- Job: carry the magnets of an outer-rotor motor and close their flux.
- Datum: z = 0 at the magnets' outboard end, outboard positive.
- Magnets: 20 arcs, 2 mm thick and 18 mm long, glued in. Their inner faces stand at 45.5 mm radius, round a stator 90 mm across and 16 mm long. The gap carries 0.95 T.
- Coil ends reach z = 2.5. A bearing spacer on the shaft bears on the cup at z = 3.5.
- Shaft: knurled seat of 18.04 mm from z = 3.5 to 8, where its gear teeth begin.
- Outside: a gear's collar of 104 mm bore. Planet pins reach down to z = 7.8 at 30 mm radius.
- Turns at 875 rpm with up to 6.4 N m.
- 400 needed a year.

Flux sets the wall, and mild steel carries it well. Half a pole brings 0.95 T × 14.3/2 × 16 mm. Through a wall 3.5 mm thick and 18 mm long that makes about 1.7 T, close to where the steel saturates. The outside is then 102 mm, 1 mm clear of the gear's collar all round.

The cup is turned, with magnet seat and hub bore in one chucking, because any runout between them comes straight off the air gap. The seat is 95 mm. A 1 mm step at its end stops the magnets at z = 0.

The web is 2.5 mm thick and lies between the coils and the planet pins, 1 mm from the one and 1.8 mm from the other. Near the shaft it rises into a boss that gives the press fit 4.5 mm of length. Six 16 mm holes take 24 g out of the web. Zinc plating protects the steel.

The model, in CadQuery:

```python
"""Rotor cup."""

import cadquery as cq

GEAR_AT, GEAR_W, SUN_W = 8.5, 10, 11
SUN_AT = GEAR_AT - (SUN_W - GEAR_W) / 2
SUN_SEAT = 18
STATOR_D = 90
AIR_GAP = 0.5
MAGNET_T = 2
MAGNET_L = 18
ROTOR_D, ROTOR_AT, ROTOR_FLOOR, ROTOR_WEB, ROTOR_BOSS = 102, -18, 3.5, 2.5, 26
ROTOR_BORE = STATOR_D + 2 * (AIR_GAP + MAGNET_T)
ROTOR_HOLE_D, ROTOR_HOLE_R = 16, 31

# corners are (diameter, z)
ROTOR_SECTION = [(ROTOR_BORE, ROTOR_AT), (ROTOR_D, ROTOR_AT), (ROTOR_D, ROTOR_FLOOR + ROTOR_WEB), (ROTOR_BOSS + 4, ROTOR_FLOOR + ROTOR_WEB),
                 (ROTOR_BOSS, SUN_AT), (SUN_SEAT, SUN_AT), (SUN_SEAT, ROTOR_FLOOR), (ROTOR_BORE - 2, ROTOR_FLOOR),
                 (ROTOR_BORE - 2, ROTOR_AT + MAGNET_L), (ROTOR_BORE, ROTOR_AT + MAGNET_L)]

cup = (
    cq.Workplane("XZ")
    .polyline([(d / 2, z) for d, z in ROTOR_SECTION])
    .close()
    .revolve(360, (0, 0, 0), (0, 1, 0))
)

# sun seat, inner corner under the floor, outer rim, open end
cup = cup.edges(cq.selectors.RadiusNthSelector(0)).chamfer(0.3)
cup = cup.edges(cq.selectors.RadiusNthSelector(-3)).edges(">Z").fillet(1)
cup = cup.edges(cq.selectors.RadiusNthSelector(-1)).edges(">Z").chamfer(1)
cup = cup.faces("<Z").edges().chamfer(0.3)

cup = (
    cup.copyWorkplane(cq.Workplane("XY", origin=(0, 0, SUN_AT)))
    .polarArray(ROTOR_HOLE_R, 0, 360, 6)
    .hole(ROTOR_HOLE_D)
)

result = cup
```
